The stacker carriage of our take-out robot is open at the front: you can see, and poke a finger, into the guide blocks under its plate. Close that gap. The plate's front edge is 160 mm wide and 20 thick. Measured from the middle of its upper edge, M5 threads sit 10 mm down, at 56 mm to the left and at 6 and 48 mm to the right.

The gantry's top is 58 mm below the plate's top, and the blocks reach 79 mm to each side. A rack's teeth pass only 1 mm behind the plane of that front edge, so nothing may stand out backward. The carriage stops from 1 m/s within 12 mm. We build 60 robots a year.

With the rack 1 mm behind, the apron has to be flat at the back and sit entirely in front of the plate's edge. A 10 mm plate of 6061 does it. The M5 heads sink 5.5 mm into the front, so nothing snags there either.

It hangs 54 mm down and ends 4 mm above the level of the gantry's top. At the top it is as wide as the carriage plate, 160 mm; halfway down it has widened to 174, which covers the blocks with 8 mm to spare on each side. Apart from its three screw holes the plate is whole: even an 11 mm hole in the middle, 28 mm down, would let a finger through to the blocks and to the rack's teeth, which pass 1 mm behind.

The stop is no problem: 0.25 kg at 1² / (2 x 0.012) = 42 m/s² pulls with 10 N on three screws. The outline is milled, with 2 mm corners.

CAD program (build123d, mm):

```python
"""Apron. Closes the carriage toward the front. Origin: the middle of the plate's front upper edge."""

from build123d import *

X, Y, Z = Vector(1, 0, 0), Vector(0, 1, 0), Vector(0, 0, 1)
CUT = Mode.SUBTRACT
CLEAR = {3: 3.4, 4: 4.5, 5: 5.5, 6: 6.6, 8: 9, 10: 11, 12: 13.5, 16: 17.5}
HEAD = {3: 5.5, 4: 7, 5: 8.5, 6: 10, 8: 13, 10: 16, 12: 18}
SUNK = {m: m + 0.5 for m in HEAD}
DECK_T = 20
STACKER_W = 160
APRON, APRON_SCREWS = (174, 54, 10), (-56, 6, 48)


def at(point, z=Z, x=None):
    """A place with its z, and its x if that matters."""
    return Plane(point, x_dir=x if x is not None else (Y if abs(z.X) > 0.9 else X), z_dir=z).location


def bosses(points, way, d, length, mode=Mode.ADD):
    with Locations(*[at(p, way) for p in points]):
        Cylinder(d / 2, length, align=(Align.CENTER, Align.CENTER, Align.MIN), mode=mode)


def holes(points, out, d, depth):
    """Holes into the face that looks toward out."""
    bosses(points, -out, d, depth, CUT)


def counterbored(points, out, m, depth, sunk=None):
    holes(points, out, CLEAR[m], depth)
    holes(points, out, HEAD[m] + 1, sunk or SUNK[m])


def outline(plane, corners, radius=0):
    with BuildSketch(plane) as sketch:
        Polygon(*corners, align=None)
        if radius:
            fillet(sketch.vertices(), radius)
    return sketch.sketch


length, height, t = APRON
half = [(STACKER_W / 2, 0), (length / 2, -height / 2), (length / 2, -height)]
with BuildPart() as p:
    extrude(outline(Plane.XZ, half + [(-x, z) for x, z in half[::-1]], 2), t)
    counterbored([(x, -t, -DECK_T / 2) for x in APRON_SCREWS], -Y, 5, t)

result = p.part
```
